The lid of a round camera head, 69 mm across, closes the top and guides a hand-moved lens cover. Heights are from the head's centre.

- Lower edge 12.4 up, crown no higher than 21.
- Cover: top edge at radius 32.65 to 33.55, 13.2 up; it must slide freely through 67 degrees.
- Fixed rear wall: top edge at radius 32.2 to 33.5, 13.25 up.
- Fixed window: top edge at radius 30.4 to 31.3, 13.85 up.
- Four catches, 1.0 up, face inward: two at 21.5 either side and 17 forward, two at 16 either side and 19.5 back.
- It steadies an upright plate, 1.5 thick, whose top edge is 13 up and 13 to 14.5 forward.
- A 0.5 mm heat liner is stuck under the crown, out to radius 27, with openings round the lid's forks and arms. Two soft heat pads, 9 square, push up on it and are squeezed by about 0.45.
- No visible fastener; a service hand must be able to prise it off.
- 100,000 a year.

Nothing may show from outside, so the cap holds by four snap arms inside. Each is 4 mm wide and 1.3 mm thick just above its barb, which stands out 0.75 mm and catches by 0.65 mm. Over about 11 mm of free length the strain is 1.5 x 1.45 x 0.65 / 10.7² = 1.2%, which ABS takes. The barbs have a ramp on their upper side, which lets them go when the cap is prised up. It falls 0.75 mm over 0.75 mm, a slope of 45 degrees, which lets go at any friction below 1. A flatter ramp, falling 0.25 mm, would slide only if friction were below 0.25 / 0.75 = 0.33, and ABS on ABS has 0.5 or more: the barbs would lock, and prising might break the arms. The heat pads may lift the cap a little, but their push is all but spent after 0.45 mm, and the barbs hold for 0.7 mm.

The shell is a 1.6 mm dome with its crown 19.3 mm up. Two grooves run round behind its rim. The outer one, to radius 33.6 mm and 13.3 mm up, guides the cover and holds the rear wall, behind a 0.9 mm lip. The inner one holds the window, so the sliding cover never touches the window's edge. The grooves' edges are chamfered to lead the pieces in.

Two wedge forks, 7 mm either side of the middle, straddle the upright plate's top edge, with 0.14 mm of play before and behind it. Two slides in the mould free the barbs.

CAD program (CadQuery, mm):

```python
"""Cap."""

import math
import cadquery as cq

HEAD_WALL = 1.6
BLEND = 0.5
LEAD_IN = 0.4
SLIM_DRAFT = 0.55
RUN = 0.2
SLIP = 0.1
FORK_T = 1.2
FORK_PRONG = 1.4
FORK_DEEP = 2.4
HEAD_R = 34.5
BAND, RIM, CROWN, CROWN_KNEE = 12.4, 13.7, 19.3, (17, 18.5)  # heights from the head's centre
LIP_R, TRACK, LAND, SEAT, RIB_R, RIB_TOP = 33.6, 13.3, 12.7, 13.9, 29.3, 12.5  # grooves behind the rims, and the land between them
TONGUE_T, EASE = 0.9, 0.2  # the window's edges in their grooves; chamfers on all tongues and grooves
WINDOW_R = 32.3
WALL_DRAFT = 0.7  # wall and window lean in a little toward the cap
HOOK_W, HOOK_T, HOOK_BARB, HOOK_CATCH_Z, HOOK_RAMP, HOOK_NOSE = 4, 1.3, 0.65, 1, 0.75, 2.9  # hidden snaps of the cap
FRONT_CATCH = (21.5, -17)
REAR_CATCH = (16, 19.5)
CHASSIS_Z = (13, 14.5)
CHASSIS_SIZE = (50, 26)
CHASSIS_FORK_X = 7

# The dome's two arcs: the crown, centred on the axis, and the shoulder, which runs on from it to the rim
knee_r, knee_z = CROWN_KNEE
crown_arc = (knee_r**2 + (CROWN - knee_z) ** 2) / (2 * (CROWN - knee_z))
knee_sin = knee_r / crown_arc
knee_cos = math.sqrt(1 - knee_sin**2)
shoulder_arc = ((HEAD_R - knee_r) ** 2 + (knee_z - RIM) ** 2) / (
    2 * ((knee_z - RIM) * knee_cos - (HEAD_R - knee_r) * knee_sin)
)
shoulder_x = knee_r - shoulder_arc * knee_sin
shoulder_z = knee_z - shoulder_arc * knee_cos


def lean(height, angle=SLIM_DRAFT):
    return abs(height) * math.tan(math.radians(angle))


def rib(at, root, end, size, turn=0, draft=SLIM_DRAFT):
    """A drafted block along z, of that size at its free end."""
    grow = 2 * lean(end - root, draft)
    return (
        cq.Workplane("XY", origin=(at[0], at[1], root))
        .transformed(rotate=(0, 0, turn))
        .rect(size[0] + grow, size[1] + grow)
        .workplane(offset=end - root)
        .rect(*size)
        .loft(ruled=True)
    )


def fork(at, root, held, gap, turn=0, prong=FORK_PRONG, deep=FORK_DEEP):
    """A lug along z with a wedge slot, which holds something gap wide at the height held."""
    floor = held - math.copysign(gap / 2 + 0.1, held - root)
    mouth = floor + math.copysign(deep, held - root)
    lug = rib(at, root, mouth, (gap + 2 * prong, FORK_T), turn)
    return lug.cut(rib(at, mouth, floor, (gap, 2 * FORK_T), turn, 5))


def window_r(z):
    return WINDOW_R - lean(z + TRACK, WALL_DRAFT)


def dome_z(r, inset=0):
    """Height of the dome, or of a surface that lies inset within it, at the radius r."""
    if r < knee_r - inset * knee_sin:
        return CROWN - crown_arc + math.sqrt((crown_arc - inset) ** 2 - r**2)
    return shoulder_z + math.sqrt((shoulder_arc - inset) ** 2 - (r - shoulder_x) ** 2)


def dome_curve(inset, reach):
    """Begins a half section with the dome's curve, from the axis out to the radius reach."""
    knee = knee_r - inset * knee_sin
    radii = [knee * k / 6 for k in range(7)] + [knee + (reach - knee) * k / 6 for k in range(1, 7)]
    end_tangent = (dome_z(reach, inset) - shoulder_z, shoulder_x - reach)
    return cq.Workplane("XZ").spline(
        [(r, dome_z(r, inset)) for r in radii], tangents=[(1, 0), end_tangent]
    )


def turned(section):
    return section.close().revolve(360, (0, 0), (0, 1))


def shell():
    """The dome, the rib, the window's groove, the land, and the track of cover and wall. Each edge has a lead-in."""
    rib_r, track_r = window_r(TRACK) - HEAD_WALL - SLIP, window_r(TRACK) + SLIP
    land_r = rib_r + TONGUE_T + 2 * SLIP

    # the blend at the rim touches the shoulder at blend_r and the outer wall at blend_z
    blend_x = HEAD_R - BLEND - shoulder_x
    blend_r = shoulder_x + blend_x * shoulder_arc / (shoulder_arc - BLEND)
    blend_z = shoulder_z + math.sqrt((shoulder_arc - BLEND) ** 2 - blend_x**2)

    grooves = [
        (HEAD_R, BAND), (LIP_R + EASE, BAND), (LIP_R, BAND + EASE), (LIP_R, TRACK),
        (track_r, TRACK), (track_r, LAND + EASE), (track_r - EASE, LAND),
        (land_r + EASE, LAND), (land_r, LAND + EASE), (land_r, SEAT),
        (rib_r, SEAT), (rib_r, RIB_TOP + LEAD_IN), (rib_r - LEAD_IN, RIB_TOP), (0, RIB_TOP),
    ]
    dome = turned(
        dome_curve(0, blend_r)
        .tangentArcPoint((HEAD_R, blend_z), relative=False)
        .polyline(grooves, includeCurrent=True)
    )

    # the rib's inner side leans in by 0.1 up to the crown's height
    hollow_r = RIB_R - 0.1 * (dome_z(RIB_R, HEAD_WALL) - RIB_TOP) / (CROWN - RIB_TOP)
    hollow = turned(
        dome_curve(HEAD_WALL, hollow_r)
        .lineTo(RIB_R, RIB_TOP)
        .lineTo(RIB_R, 0)
        .lineTo(0, 0)
    )
    return dome.cut(hollow)


def hook_section(catch_x, side):
    """A snap arm in the xz plane, whose barb points outward under the catch at catch_x; its ramp, at 45 degrees, lets go when the cap is prised up."""
    face, tip, barb = -0.1, HOOK_CATCH_Z - HOOK_NOSE, HOOK_CATCH_Z + 0.05 - HOOK_RAMP
    back = lambda z: face - HOOK_T - lean(z - tip, 0.7)
    points = [(back(CROWN), CROWN), (HOOK_BARB + 0.3, CROWN), (HOOK_BARB + 0.1, BAND - 0.6), (face, BAND - 1.4), (face, barb + HOOK_RAMP),
              (HOOK_BARB, barb), (HOOK_BARB, barb - 0.5), (face - 0.4, tip), (back(tip), tip)]
    return [(side * (catch_x + x), z) for x, z in points]


cap = shell()

# hooks and forks end halfway through the dome's wall
room = turned(
    dome_curve(HEAD_WALL / 2, RIB_R + 2)
    .lineTo(RIB_R + 2, -BAND)
    .lineTo(0, -BAND)
)

for x, y in (FRONT_CATCH, REAR_CATCH):
    for side in (-1, 1):
        hook = (
            cq.Workplane("XZ", origin=(0, y, 0))
            .polyline(hook_section(x, side))
            .close()
            .extrude(HOOK_W, both=True)
            .intersect(rib((side * x, y), CROWN + 1, HOOK_CATCH_Z - HOOK_NOSE - 1, (8, HOOK_W)))
        )
        cap = cap.union(hook.intersect(room))

for side in (-1, 1):  # these steady the upright plate (the chassis) by its upper edge
    lug = fork(
        (side * CHASSIS_FORK_X, -sum(CHASSIS_Z) / 2),
        CROWN,
        CHASSIS_SIZE[1] / 2 - 0.5,
        CHASSIS_Z[1] - CHASSIS_Z[0] + RUN,
        90,
    )
    cap = cap.union(lug.intersect(room))

result = cap
```
